The dirty-water hose of our scrubbing robot hangs in a holder on its flank. It needs an end piece that hangs there, takes a cap and lets the water out; 200 a year.

Heights count from the holder's top face, which has an opening 42 mm wide for the hose. The rubber hose is 42 mm outside and 32 mm inside, and ends 16 mm up. The cap has a bore of 44 mm, 16.5 mm deep, and a rim 49 mm across that should sit 51 mm up. We stock O-rings of 40 x 2 mm.

With the fan on, the tank draws 8 kPa, so the closed cap must not leak air. When draining, nothing may narrow the flow below the hose's own bore, since dirt comes with it. Cleaners handle it daily with wet hands and drop it on tiles.

Sintered PA12 gives socket, ring groove and side loop in one tough piece, with no mould to pay for at 200 a year.

The foot is 48 mm across, so it can't fall through the holder's 42 mm opening. The hose goes 15 mm into a 42.2 mm socket, which leaves 0.1 mm all round for the glue. Above it the bore is 36 mm, wider than the hose. A tight socket of 41 mm would hold the hose while the glue sets. But rubber keeps its volume, so the squeeze would narrow the hose's end from 32 mm to √(41² − 42² + 32²) = 30.7 mm, where dirt can catch.

At the top a neck of 43.5 mm enters the cap, whose mouth meets the edge of a 45 mm shoulder 50 mm above the foot. The O-ring lies in a groove 40.8 mm in diameter and 2.6 mm wide. In the 44 mm bore it has 1.6 mm of height, so it is squeezed by 20%. Under the groove 2.4 mm of wall remains.

A collar of 49 mm stands below the cap, and a loop 14 mm wide on one side.

The model, in OpenSCAD:

```openscad
// Drain spout. z = 0 is its foot, 1 mm above the holder's top face.

$fn = 96;

// heights above the floor: foot, cap's rim, top and O-ring; the top lies 35 mm above the highest water in the tank
SPOUT_Z = 503;
CAP_Z = 553;
SPOUT_TOP = 569;
SPOUT_RING = 562;

neck = CAP_Z - SPOUT_Z;
top = SPOUT_TOP - SPOUT_Z;
ring_at = SPOUT_RING - SPOUT_Z;

strap_width = 14;
strap_thickness = 2.5;

// A quarter arc about (x, z), counterclockwise from an angle
function arc(x, z, r, from) =
    let (steps = $fn / 4)
    [for (i = [0 : steps]) let (a = from + 90 * i / steps) [x + r * cos(a), z + r * sin(a)]];

// The strap's outer side, moved inwards by a distance
function strap_side(by) = concat(
    [[22, 4 + by]],
    arc(28, 14, 10 - by, -90),
    arc(34, 60, 4 - by, 0),
    arc(33, 60, 4 - by, 90),
    [[29 + by, 47 - by], [22, 47 - by]]
);

function reversed(points) = [for (i = [len(points) - 1 : -1 : 0]) points[i]];

// Revolves a profile of (diameter, z) about z.
module turned(profile) {
    rotate_extrude()
        polygon([for (p = profile) [p[0] / 2, p[1]]]);
}

module strap() {
    rotate([90, 0, 0])
        linear_extrude(strap_width, center = true)
            polygon(concat(strap_side(0), reversed(strap_side(strap_thickness))));
}

module spout() {
    strap();
    // The socket is wider than the 42 mm hose, so that the hose keeps its bore
    turned([
        [42.2, 15], [42.2, 2], [43, 0], [48, 0], [48, 20], [45, 22],
        [45, 38], [49, 40], [49, 46], [45, 48], [45, neck], [43.5, neck],
        // O-ring 40 x 2, squeezed 20%
        [43.5, ring_at - 1.3], [40.8, ring_at - 1.3], [40.8, ring_at + 1.3], [43.5, ring_at + 1.3],
        [43.5, top - 1], [42, top], [36, top], [36, 15]
    ]);
}

spout();
```
